This is the lower half of a quadcopter's body, and it carries everything else; 50,000 are needed a year. Measure from the floor and the craft's centre, nose toward -y. Four drives stand 175.4 mm out on the diagonals. Each has screws 12.6 mm inboard of its rotor axis, at ±13.2 mm, and 30.6 mm inboard, all seated at z 120.4, and pulls up with 3.4 N. Guards screw on at z 125.5, 9.5 mm outboard of each axis and ±7 mm across. The upper shell meets it on a dome of radius 1,030 mm, z 131 at the centre. A battery 34 x 85 x 18 mm slides in from the tail to y -35.3, its underside at z 96.4. The tray above it seats at z 99.4, at x ±24.5 and y -27 and 38. Skid pegs, 7 x 12 x 10 mm, enter upward at z 105, x ±46 to ±53, y ±53. Four camera dampers with 7 mm necks hang at x ±24.5, y -39 and -15. Twelve screws hold the upper shell: 91.5 and 137 mm out on each arm, where the bosses meet at z 134.5 and 131.5, and at x ±44, y ±20, z 139. The skids' screws enter at x ±41, y ±53. A lens, 23.5 x 20 mm, lies flush under each arm 113.5 mm out, with screws 15.3 mm inboard and outboard of its middle, seated at z 115. The battery's socket screws on at x ±8.5, y -39.6, z 99.4, and a door closes the tail, hinged at y 50.9, z 94.8. The power switch sits at x 24.5, y 14, and the camera's lead passes the floor at x -24.5, y 0, in a grommet for a 7.5 mm hole. Wires run along the arms, 1.8 mm thick to the motors and 0.9 mm to the lights; use is dry.

Nearly every neighbour comes in from above or below, so the shell is injection moulded in ABS and opens along z. Only the battery's opening in the tail needs a slide. The wall is 1.3 mm, with a draft of about 1 degree.

A belly box 62 mm wide at its floor drops to z 92 to take the battery, and its sides flare by 20 degrees into the arms. Rails with 20-degree ramps lead the pack in. A buttressed bulkhead stops it, so a crash doesn't load the connector.

Each drive stands on three posts. Its thrust acts outboard of all of them: 3.4 x 30.6 / 18 = 5.8 N pulls on the outboard pair, 2.9 N a screw, which 2 mm tapping screws hold easily. Below their pilot holes, though, these posts are still solid in the model for about 8 mm or more, 4.5 mm thick on a 1.3 mm wall, and would leave sink marks in the underside. Each must be cored from below before the tool is cut, 2.2 mm across at z 110 and wider downward. Deep wells let the shell screws come from below and leave the top clean. Ribs beside the wells should grip the arm's wires, but as drawn they only guide them: the slots are about 2.1 mm wide where the 1.8 mm motor wires lie. The ribs' edges must move in from 5.5 to 5 mm off the arm's middle before the tool is cut; that leaves 1.6 mm, which grips. Slots under each motor and windows beside it let the rotor's wash out.

CAD program (CadQuery, mm):

```python
"""Lower shell."""

import math
import cadquery as cq

ROTOR_XY = 124
ARM = ROTOR_XY * math.sqrt(2)
ARM_ANGLES = (45, 135, 225, 315)
WALL, RIB, DRAFT, RIB_DRAFT = 1.3, 0.75, 1, 0.7
SEAM_Z, SEAM_RADIUS = 131, 1030  # the shells meet on a shallow dome
LIP_HEIGHT, LIP_PLAY = 1, 0.2
POD_R, POD_FLAT_R = 21, 14.5
POD_ANGLES = (100, 75, 50, 25, 0)
FLANK = [((39, 39), (28.5, 28.5), (29, 29), 0),
         ((49, 30), (39, 19), (40, 20.5), 0),
         ((60, 23), (52, 12), (53, 14.5), 0),
         ((72, 18), (66, 8), (67, 11), 0),
         ((86, 14.8), (83, 6), (84, 8.2), 0),
         ((103, 13), (103, 5), (103, 6.6), 0),
         ((122, 12.6), (122, 5), (122, 6.2), 0.1),
         ((139, 13.5), (139, 6), (139, 7), 0.3),
         ((152, 16), (153, 8.5), (153, 9.3), 0.6),
         ((162, 18.8), (164, 12), (164, 12.3), 0.9)]
CROWN = [(0, 154.5), (40, 151.5), (67, 148.4), (90, 145.5), (115, 142.8), (132, 141.8), (143, 143.3), (153, 147), (163, 150.2), (176, 151), (210, 150.5)]
KEEL = [(0, 104.5), (60, 105.5), (85, 106.8), (110, 107), (135, 105.3), (150, 102), (162, 99.7), (176, 98.5), (210, 98.5)]
BELLY_Z, BELLY_HALF, BELLY_FRONT, BELLY_REAR, BELLY_CORNER, BELLY_FLARE = 92, 31, -48, 53.6, 7, 20
FLOOR_Z = BELLY_Z + WALL
VENT_WIDTH = 6
SIDE_WINDOW, SIDE_WINDOW_TOP = [(148, 12.3), (170, 17.6)], (111.5, 108.5)  # under the seam, beside the brushes
PILOT_D, CLEAR_D, BOSS_D, WELL_D = 1.6, 2.2, 4.2, 4.4
ARM_SCREWS = [(91.5, 134.5), (137, 131.5)]  # u, height at which the bosses meet
WAIST_SCREW = (44, 20, 139)
WIRE_SLOT, WIRE_RIB = 5.5, 113  # the arm's wires lie between a screw's well and a rib: v of the rib, height of the slot's floor
GUARD_Z = 125.5
GUARD_SCREW = (9.5, 7)  # from the rotor axis
PAD_Z, PAD_X, PAD_Y = 105, 46, 53
PAD_IN = 9.5
PAD_OUT = 20
PAD_HALF = 8.8
PEG_X, PEG_Y, PEG_HEIGHT, SKID_SCREW_X = 7, 12, 10, 41
MODULE = 0.4
WHEEL_TEETH = 77
PINION_TEETH = 12
CENTRES = MODULE * (WHEEL_TEETH + PINION_TEETH) / 2
LEAD_IN = 0.3
CARRIER_Z = 120.4
CARRIER_SCREWS = [(-12.6, 13.2), (-12.6, -13.2), (-30.6, 0)]  # from the rotor axis
LENS_U, LENS_LENGTH, LENS_WIDTH, LENS_TOP, LENS_EAR, LENS_SCREW = 113.5, 23.5, 20, 116, 1, 15.3
PACK_FRONT = -35.25
PACK_Z = 96.4
BAY_HALF, BAY_TOP, TRAY_Z, TRAY_FRONT = 17.5, 115, 99.4, -34
RAMP = 20
BULKHEAD_TOP = 108
STRIP_X = 24.5  # screws, dampers and the switch lie in a row on each side of the bay
TRAY_SCREWS_Y, SWITCH_Y, CAMERA_LEAD_Y = (-27, 38), 14, 0
SWITCH, SWITCH_TRAVEL = (4.4, 11.6, TRAY_Z - FLOOR_Z), 3
SOCKET_EARS = 8.5
SOCKET = (10.2, 8, 5.2)
SOCKET_Y = PACK_FRONT - 0.3 - SOCKET[1] / 2  # the bulkhead stops the pack first
DOOR_HALF = 19.3
DOOR_PEG = 2.8
DOOR_SWING = 100
HINGE_Y = BELLY_REAR - WALL - DOOR_PEG / 2 - 0.05
DOOR_FACE = DOOR_PEG / 2 + 1.55
DOOR_FOOT = -2.6
LEAD_GROMMET = (9.5, 7.5, 1)
DAMPER_Y = TRAY_SCREWS_Y[0]
DAMPER_PITCH = 24
DAMPER_NECK = 7


def slope(degrees):
    return math.tan(math.radians(degrees))


def polar(r, degrees):
    return r * math.cos(math.radians(degrees)), r * math.sin(math.radians(degrees))


def placed(places, *shapes):
    """Copies of the shapes at all the places."""
    return cq.Workplane().newObject([shape.moved(place) for place in places for shape in shapes])


def pin(d, tip, root, draft=RIB_DRAFT):
    """A drafted boss or cored hole along z: d across at the height tip, wider toward root."""
    radii = (d / 2, d / 2 + abs(root - tip) * slope(draft))
    foot = cq.Vector(0, 0, min(tip, root))
    if draft:
        return cq.Solid.makeCone(*(radii if root > tip else radii[::-1]), abs(root - tip), foot)
    return cq.Solid.makeCylinder(d / 2, abs(root - tip), foot)


def rectangle(x, y, z, width, length, corner=0.0):
    outline = cq.Sketch().rect(width, length)
    if corner:
        outline = outline.vertices().fillet(corner).reset()
    return outline.moved(cq.Location((x, y, z)))


def slab(x0, x1, y0, y1, tip, root, draft=RIB_DRAFT, corner=0.0):
    """A drafted rib, wall or pocket: the rectangle holds at the height tip, and grows toward root."""
    ends = []
    for z, grow in ((tip, 0), (root, abs(root - tip) * slope(draft))):
        sizes = abs(x1 - x0) + 2 * grow, abs(y1 - y0) + 2 * grow
        ends.append(rectangle((x0 + x1) / 2, (y0 + y1) / 2, z, *sizes, corner + grow if corner else 0))
    return cq.Workplane("XY").placeSketch(*ends).loft(ruled=True).val()


def turned_places(angles, spots):
    return [cq.Location((0, 0, 0), (0, 0, 1), a) * cq.Location((x, y, 0)) for a in angles for x, y in spots]


def on_arms(*spots):
    """Places given as (u, v), on all four arms: u runs outward from the craft's centre, v across the arm."""
    return turned_places(ARM_ANGLES, spots or [(0, 0)])


def mirrored(x, y):
    return [cq.Location((x, y, 0)), cq.Location((-x, y, 0))]


def seam(r):
    return SEAM_Z - SEAM_RADIUS + math.sqrt(SEAM_RADIUS**2 - r**2)


def height(profile, r):
    (r0, z0), (r1, z1) = next(pair for pair in zip(profile, profile[1:]) if pair[1][0] >= r)
    return z0 + (z1 - z0) * (r - r0) / (r1 - r0)


def dome(profile, lift, to):
    """All between the height `to` and a profile, moved by lift and turned about the craft's axis; the seam if there is no profile."""
    reach = profile[-1][0] if profile else 260
    if profile:
        top = cq.Workplane("XZ").spline([(r, z + lift) for r, z in profile], tangents=[(1, 0), (1, 0)])
    else:
        start, middle, end = [(r, seam(r) + lift) for r in (0, reach / 2, reach)]
        top = cq.Workplane("XZ").moveTo(*start).threePointArc(middle, end)
    turned = top.lineTo(reach, to).lineTo(0, to).close().revolve(360, (0, 0), (0, 1))
    return turned.rotate((0, 0, 0), (0, 0, 1), 11)


def flank_rows():
    pod = lambda r, a: (ARM + polar(r, a)[0], polar(r, a)[1])
    return FLANK + [(pod(POD_R, a), pod(POD_FLAT_R, a), pod(POD_FLAT_R, a), 1) for a in POD_ANGLES]


def flank_point(row, side, s):
    """On the flank, from the seam (s = 0) to the crease or chine (s = 1)."""
    ease = lambda a, b: 3 * a * s * (1 - s) ** 2 + 3 * b * s * s * (1 - s) + s**3
    rim, edge = cq.Vector(row[0]), cq.Vector(row[1 if side > 0 else 2])
    full = row[3] if side > 0 else 0.5 + 0.2 * row[3]
    z0, z1 = seam(rim.Length), height(CROWN if side > 0 else KEEL, edge.Length)
    return rim + (edge - rim) * ease(0.09 - 0.04 * full, 0.48 - 0.28 * full) + cq.Vector(0, 0, z0 + (z1 - z0) * ease(0.4 + 0.07 * full, 0.8 + 0.07 * full))


def flank_points(side, s, inset):
    rows = flank_rows()
    points = [flank_point(row, side, s) for row in rows]
    beside = [cq.Vector(points[1].y, points[1].x, points[1].z), *points, cq.Vector(points[-2].x, -points[-2].y, points[-2].z)]
    rises = [flank_point(row, side, s + 0.01) - flank_point(row, side, s - 0.01) for row in rows]
    ways = [(p - a).normalized() + (b - p).normalized() for a, p, b in zip(beside, points, beside[2:])]
    return [p + way.cross(rise).normalized() * (inset * side) for p, way, rise in zip(points, ways, rises)]


def flank_line(points):
    """A line round half an arm that runs on smoothly into its mirror images at the waist and at the tip."""
    rims = [cq.Vector(row[0]) for row in flank_rows()]
    steps = [(b - a).Length for a, b in zip(rims, rims[1:])]
    ends = [cq.Vector(1, -1, 0).normalized() * ((points[1] - points[0]).Length / steps[0]),
            cq.Vector(0, -1, 0) * ((points[-1] - points[-2]).Length / steps[-1])]
    return cq.Edge.makeSpline(points, tangents=ends, parameters=[float(sum(steps[:k])) for k in range(len(rims))], scale=False)


def all_round(shapes):
    return [s.rotate(cq.Vector(0, 0, 0), cq.Vector(0, 0, 1), a) for half in shapes for s in (half, half.mirror("XZ")) for a in ARM_ANGLES]


def hull(side, inset=0.0):
    """The flanks of the upper (1) or lower (-1) shell, lofted, and run on square past seam and crease."""
    rings = [flank_points(side, s, inset) for s in (-0.14, 0.1, 0.34, 0.58, 0.82, 1.07)]
    lines = [flank_line(ring) for ring in rings]
    ends = [flank_line([cq.Vector(p.x, p.y, z) for p in ring]) for ring, z in zip((rings[0], rings[-1]), (86, 164)[::side])]
    flanks = cq.Solid.makeLoft([cq.Wire.assembleEdges([line]) for line in lines]).Faces()
    flanks += [cq.Face.makeRuledSurface(ends[0], lines[0]), cq.Face.makeRuledSurface(lines[-1], ends[1])]
    caps = [cq.Face.makeFromWires(cq.Wire.assembleEdges(all_round([end]))) for end in ends]
    return cq.Solid.makeSolid(cq.Shell.makeShell(all_round(flanks) + caps)).fix()


def lip_band(inset, rise):
    """All inside the seam line, less inset, up to rise over the seam."""
    line = flank_line([cq.Vector(p.x, p.y, 104) for p in flank_points(1, 0, inset)])
    band = cq.Solid.extrudeLinear(cq.Wire.assembleEdges(all_round([line])), [], cq.Vector(0, 0, 40))
    return cq.Workplane(obj=band).intersect(dome(None, rise, 94))


def lower_body(inset):
    return cq.Workplane(obj=hull(-1, inset)).intersect(dome(KEEL, inset, 154))


def belly(inset=0.0):
    top = 128
    ends = []
    for z in (BELLY_Z + inset, top):
        rise = z - BELLY_Z
        front, rear = BELLY_FRONT - rise * slope(6) + inset, BELLY_REAR + rise * slope(DRAFT) - inset
        width = 2 * (BELLY_HALF + rise * slope(BELLY_FLARE) - inset * 1.06)
        ends.append(rectangle(0, (front + rear) / 2, z, width, rear - front, BELLY_CORNER - inset + rise * 0.3))
    box = cq.Workplane("XY").placeSketch(*ends).loft(ruled=True)
    return box.faces("<Z").edges().fillet(2 - inset)


def pad_outline(grow=0.0):
    """The top of a skid's leg, round (0, 0)."""
    return cq.Wire.assembleEdges([
        cq.Edge.makeEllipse(PAD_OUT + grow, PAD_HALF + grow, angle1=-90, angle2=90),
        cq.Edge.makeEllipse(PAD_IN + grow, PAD_HALF + grow, angle1=90, angle2=270),
    ])


def side_window(side):
    """Open outward under a roof that falls with the seam."""
    (u0, v0), (u1, v1) = SIDE_WINDOW
    high, low = SIDE_WINDOW_TOP
    # the plan of the notch in the arm's flank, seen from below
    corners = [(u, -side * v) for u, v in ((u0, v0), (u1, v1), (u1, v1 + VENT_WIDTH + 2), (u0, v0 + VENT_WIDTH + 2))][::-side]
    plan = cq.Sketch().polygon(corners + corners[:1]).vertices().fillet(1.5).reset()
    notch = cq.Workplane(cq.Plane((0, 0, high), (1, 0, 0), (0, 0, -1))).placeSketch(plan).extrude(16, taper=-DRAFT)
    corners = [(u0 - 0.6, 94), (u1 + 0.6, 94), (u1 - 0.4, low), (u0 + 0.4, high)]
    outline = cq.Sketch().polygon(corners + corners[:1]).vertices("not <Y").fillet(3).reset()
    return notch.intersect(cq.Workplane("XZ").placeSketch(outline).extrude(40, both=True)).val()


def waist_screws():
    return [cq.Location((sx * WAIST_SCREW[0], sy * WAIST_SCREW[1], 0)) for sx in (-1, 1) for sy in (-1, 1)]


def screw_rows():
    """The places of the shell screws, each set with the height at which its bosses meet."""
    return [(on_arms((u, 0)), z) for u, z in ARM_SCREWS] + [(waist_screws(), WAIST_SCREW[2])]


def guard_screws():
    return on_arms(*[(ARM + GUARD_SCREW[0], s * GUARD_SCREW[1]) for s in (1, -1)])


def skid_pads(x=PAD_X):
    """The four places where the skids meet the shell, x pointing outward."""
    return turned_places((0, 180), [(x, s * PAD_Y) for s in (1, -1)])


def strip(*ys):
    return [cq.Location((s * STRIP_X, y, 0)) for y in ys for s in (1, -1)]


def dampers():
    return strip(DAMPER_Y - DAMPER_PITCH / 2, DAMPER_Y + DAMPER_PITCH / 2)


def lens_prism(grow, top):
    return slab(-LENS_LENGTH / 2 - grow, LENS_LENGTH / 2 + grow, -LENS_WIDTH / 2 - grow, LENS_WIDTH / 2 + grow, 104, top, corner=6 + grow)


def door_window(reach=16):
    """The opening in the tail; its edge in the floor stops the open door."""
    edge = HINGE_Y + DOOR_FACE * polar(1, DOOR_SWING)[0] + DOOR_FOOT * polar(1, DOOR_SWING)[1]
    outline = rectangle(0, BAY_TOP - 0.05 - 30 / 2, 0, 2 * DOOR_HALF + 0.4, 30, 2)
    return cq.Workplane(cq.Plane((0, edge, 0), (-1, 0, 0), (0, 1, 0))).placeSketch(outline).extrude(reach, taper=-RIB_DRAFT)


def lower_outside():
    pad = cq.Solid.extrudeLinear(pad_outline(0.3), [], cq.Vector(0, 0, 9)).moved(cq.Location((0, 0, PAD_Z)))
    socket = slab(-0.2, PEG_X + 0.2, -PEG_Y / 2 - 0.2, PEG_Y / 2 + 0.2, PAD_Z + PEG_HEIGHT + 0.3, PAD_Z - 1)
    vents = [slab(u - 0.9, u + 0.9, -8, 8, 103, 96, DRAFT, 0.8) for u in (ARM - 7, ARM - 3, ARM + 1)]  # under the pod
    vents += [slab(ARM - CENTRES - 6, ARM - CENTRES + 6, v - 0.9, v + 0.9, 105, 96, DRAFT, 0.8) for v in (-4.5, 0, 4.5)]
    windows = [side_window(s) for s in (1, -1)]
    slot = slab(-1.4, 1.4, -1.8 - SWITCH_TRAVEL / 2, 1.8 + SWITCH_TRAVEL / 2, FLOOR_Z + 0.5, BELLY_Z - 1)
    openings = (
        cq.Workplane()
        .union(placed(skid_pads(), socket))
        .union(placed(skid_pads(SKID_SCREW_X), pin(PILOT_D - 0.1, PAD_Z + 7, PAD_Z - 1)))
    )
    for places, z in screw_rows() + [(guard_screws(), GUARD_Z)]:  # wells for the screws
        openings = openings.union(placed(places, pin(WELL_D, z - WALL, 94))).union(placed(places, pin(CLEAR_D, z + 0.5, z - 2, 0)))
    openings = (
        openings
        .union(placed(dampers(), pin(DAMPER_NECK, FLOOR_Z + 0.5, BELLY_Z - 1, 0)))
        .union(placed(dampers(), pin(DAMPER_NECK, BELLY_Z + LEAD_IN, BELLY_Z - 0.2, 45)))
        # the camera's plug passes here before the grommet goes in
        .union(placed([cq.Location((-STRIP_X, CAMERA_LEAD_Y, 0))], pin(LEAD_GROMMET[1], FLOOR_Z + 0.5, BELLY_Z - 1, 0)))
        .union(placed([cq.Location((STRIP_X, SWITCH_Y, 0))], slot))
        .union(placed(on_arms(), *vents))
    )
    return (
        lower_body(0)
        .union(belly())
        .union(placed(skid_pads(), pad))
        .cut(openings)
        .cut(placed(on_arms(), *windows))
    )


def bay_ribs():
    """The rails under the pack and the ribs beside it, which begin with ramps, and the buttressed bulkhead that stops it"""
    toe, face, gap = HINGE_Y - 6.2, PACK_FRONT - (BULKHEAD_TOP - PACK_Z - 2) * slope(RIB_DRAFT), SOCKET[0] / 2 + 0.4
    rails = [slab(s * x, s * (x + 1), TRAY_FRONT, toe + 2, top, BELLY_Z) for s in (1, -1) for x, top in ((9, PACK_Z), (BAY_HALF + 0.3, TRAY_Z - 0.2))]
    over_ramp = cq.Workplane(cq.Plane((0, toe, FLOOR_Z), (1, 0, 0), (0, slope(RAMP), 1))).rect(100, 300).extrude(50)
    ribs = cq.Workplane().newObject(rails).combine().cut(over_ramp)
    for s in (1, -1):
        ribs = (
            ribs
            .union(slab(s * gap, s * (BAY_HALF + 1.3), face - 1.1, face, BULKHEAD_TOP, BELLY_Z))
            .union(slab(s * 14, s * 14.9, BELLY_FRONT - 3, face - 0.5, BULKHEAD_TOP - 0.5, BELLY_Z))
            .union(slab(s * (SOCKET_EARS - 0.4), s * (SOCKET_EARS + 0.4), SOCKET_Y + 1.5, face - 0.5, TRAY_Z - 0.2, BELLY_Z))
            .union(slab(s * (BAY_HALF + 0.4), s * (BAY_HALF + 1.2), face - 0.5, TRAY_FRONT + 1, TRAY_Z - 0.4, BELLY_Z))
        )
    return ribs


def lower_inside():
    """The room in the lower shell, and all over its rim"""
    over = dome(None, 0, 169).cut(lip_band(WALL / 2 + LIP_PLAY / 2, LIP_HEIGHT))
    tower = slab(-1.4, PEG_X + 1.4, -PEG_Y / 2 - 1.4, PEG_Y / 2 + 1.4, PAD_Z + PEG_HEIGHT + 0.3 + WALL, PAD_Z)
    ribs = [slab(u - RIB / 2, u + RIB / 2, -16, 16, WIRE_RIB, 102) for u, z in ARM_SCREWS]
    ribs += [slab(u - RIB / 2 + 0.1, u + RIB / 2 - 0.1, s * WIRE_SLOT, s * 16, seam(u) - 1.5, WIRE_RIB - 1) for u, z in ARM_SCREWS for s in (1, -1)]
    x, y = SWITCH[0] / 2 + 0.1, SWITCH[1] / 2 + 0.1
    nest = slab(-x - 1, x + 1, -y - 1, y + 1, FLOOR_Z + 3, BELLY_Z).cut(slab(-x, x, -y, y, BELLY_Z + 0.5, FLOOR_Z + 4))
    window = lens_prism(0.15, LENS_TOP + 4)
    posts = [(on_arms(*[(ARM + u, v) for u, v in CARRIER_SCREWS]), CARRIER_Z, 8), (on_arms((LENS_U - LENS_SCREW, 0), (LENS_U + LENS_SCREW, 0)), LENS_TOP - LENS_EAR, 5.5),
             (strip(*TRAY_SCREWS_Y), TRAY_Z, 5.7), (mirrored(SOCKET_EARS, SOCKET_Y), TRAY_Z, 5.7)]
    fittings = cq.Workplane()
    for places, z in screw_rows():
        fittings = fittings.union(placed(places, pin(WELL_D + 2, z, 94)))
    fittings = (
        fittings
        # chamfered, for the guard's tongue to ride on to
        .union(placed(guard_screws(), pin(WELL_D + 2, GUARD_Z - 2 * LEAD_IN, 94)))
        .union(placed(guard_screws(), pin(WELL_D + 2 - 4 * LEAD_IN, GUARD_Z, GUARD_Z - 2 * LEAD_IN, 45)))
        .union(placed(skid_pads(), tower))
        .union(placed(skid_pads(SKID_SCREW_X), pin(BOSS_D, PAD_Z + 8.3, PAD_Z)))
        .union(placed(on_arms(), *ribs))
        .union(bay_ribs())
        .union(placed([cq.Location((STRIP_X, SWITCH_Y, 0))], nest))
    )
    for places, z, depth in posts:
        fittings = fittings.union(placed(places, pin(BOSS_D, z, BELLY_Z))).cut(placed(places, pin(PILOT_D - 0.1, z - depth, z + 1)))
    return (
        lower_body(WALL)
        .union(belly(WALL))
        .union(over)
        .cut(fittings)
        .union(placed(on_arms((LENS_U, 0)), window))
    )


result = lower_outside().cut(lower_inside()).cut(door_window())
```
